Cold propane gas returns to a freezer's compressor through this line. Sizes in mm: x from the middle, y back from the front, z above ground.

- Start: the accumulator's upward socket at x 110, y 668; mouth z 1,200, bore 8.1, depth 13, of which the tube takes 10.
- End: the compressor's socket at x 40, z 146; mouth y 640, open to the rear, same bore, depth 10.
- Liquid left in the accumulator at a stop must not run over into the compressor.
- The line passes the cabinet's deck, z 285 to 287, through a slot 8.8 wide at x 187, y 668.
- A warm 2 mm tube rises at x 192, y 668, from z 345 to 1,600. It must touch the line over at least 1.1 m to give up its heat.
- The evaporator's feed crosses at z 1,600; stay below z 1,580.
- The compressor shakes on rubber mounts.
- Foam surrounds the line above the deck. Gas down to -35 °C.
- Make 3,000 a year.

Two needs set the route: liquid must be held back, and a long straight stretch must lie beside the warm tube. Both are met by going up first. From the accumulator the line climbs to 1,545 mm, 345 mm above the socket, crosses over and only then falls. Liquid would have to fill that rise before it could spill over.

The fall starts so high that the warm tube can be soldered to it over some 1.17 m. A line that went straight down from the accumulator's height would offer only about 0.85 m.

Soft copper conducts that heat, bends cold and takes a brazed joint. The tube is 8 mm, to suit the sockets, with a 0.7 mm wall. All bends have a radius of 20 mm, so one tool makes them.

Below the deck the line runs 140 mm down, 147 mm across and 28 mm forward to the socket. These legs lie in three directions, so they can flex when the compressor shakes.

The model, in OpenSCAD:

```openscad
// Suction line.

$fn = 96;

PAN_Z = 50;
COMPRESSOR = [10, 540, PAN_Z];
SUCTION = [30, 100, 96];
SOCKET = 10;
EVAP_D = 8;
EVAP_R = 20;
EVAP_TOP = 1600;
RISER_X = 110;
POT_Z = 1050;
POT_L = 150;
TUBE_WALL = 0.7;
TAIL_Y = 668;
SUCTION_X = 187;
eps = 0.01;

function suction_path() =
    let (top = EVAP_TOP - 55, end = COMPRESSOR + SUCTION)
    [
        [RISER_X, TAIL_Y, POT_Z + POT_L - SOCKET],
        [RISER_X, TAIL_Y, top],
        [SUCTION_X, TAIL_Y, top],
        [SUCTION_X, TAIL_Y, end.z],
        [end.x, TAIL_Y, end.z],
        [end.x, end.y - SOCKET, end.z]
    ];

function unit(v) = v / norm(v);

// straight rod from a to b
module leg(a, b, d) {
    w = unit(b - a);
    translate(a)
        rotate([0, acos(w.z), atan2(w.y, w.x)])
            cylinder(d = d, h = norm(b - a));
}

// quarter bend round the corner p, between the directions u and v
module bend(p, u, v, radius, d) {
    c = p + radius * (u + v);
    n = cross(v, u);
    multmatrix([
        [-v.x, -u.x, n.x, c.x],
        [-v.y, -u.y, n.y, c.y],
        [-v.z, -u.z, n.z, c.z],
        [0, 0, 0, 1]
    ])
        rotate_extrude(angle = 90)
            translate([radius, 0])
                circle(d = d);
}

// solid rod along right-angled points, longer by extra at both ends
module rod(points, radius, d, extra = 0) {
    last = len(points) - 1;
    for (i = [0 : last - 1]) {
        w = unit(points[i + 1] - points[i]);
        leg(points[i] + w * (i == 0 ? -extra : radius - eps),
            points[i + 1] - w * (i == last - 1 ? -extra : radius - eps),
            d);
    }
    for (i = [1 : last - 1])
        bend(points[i],
             unit(points[i - 1] - points[i]),
             unit(points[i + 1] - points[i]),
             radius, d);
}

module pipe(points, radius, d, wall) {
    difference() {
        rod(points, radius, d);
        rod(points, radius, d - 2 * wall, extra = 1);
    }
}

pipe(suction_path(), EVAP_R, EVAP_D, TUBE_WALL);
```
